A small amplifier box on a tightening tool needs closing. The board inside is trimmed at calibration, so the lid must come off with a hand tool.

Measure from the centre of the box's top. The rim is 53 × 33 mm outside, with 0.8 mm corners, around a room of 41 × 29 mm. Four M2 threads, 4.3 mm deep, lie at ±23 mm along and ±13.5 mm across. The joint is bedded in liquid sealant against oil mist. Loose cables slide over the top, so nothing may stand above it. No plug or wire inside touches the lid. It carries no load but a thumb. 400 a year.

A flat plate covers the rim, and the sealant makes the joint, so no groove or lip is needed. It is laser-cut from 5052 sheet, then drilled and countersunk.

The outline repeats the box, 53 × 33 mm with 0.8 mm corners, so no edge overhangs to catch a cable. That leaves 2 mm of sealed rim along the sides and 6 mm at the ends, where the screws are.

Smooth means countersunk M2 screws, and these set the thickness. A 90° sink from 4.5 mm down to the 2.4 mm hole is 1.05 mm deep. In 1.5 mm sheet, 0.45 mm of straight hole remains under it; in 1 mm sheet the sink would break through and the heads would bear on the box. M2 × 5 screws then reach 3.5 mm into the 4.3 mm threads without touching bottom.

The model, in build123d:

```python
"""Box lid."""

from build123d import *

CLEAR = {2: 2.4, 2.5: 2.9, 3: 3.4, 4: 4.5, 5: 5.5}
BOX_L = 53
BOX_W = 33
LID_T = 1.5
BOX_CORNER = 0.8
LID_SCREWS = [(x, y) for x in (-23, 23) for y in (-13.5, 13.5)]
LID_SINK = 4.5  # ISO 10642 M2


def facing(z, way=1):
    """A face at z that looks forward, or back; points keep their x and y."""
    return lambda points: Locations(*[Plane((x, y, z), z_dir=(0, 0, way)) for x, y in points])


with BuildPart() as lid:
    with BuildSketch():
        RectangleRounded(BOX_L, BOX_W, BOX_CORNER)
    extrude(amount=LID_T)
    with facing(LID_T)(LID_SCREWS):
        CounterSinkHole(CLEAR[2] / 2, LID_SINK / 2, counter_sink_angle=90)

result = lid.part
```
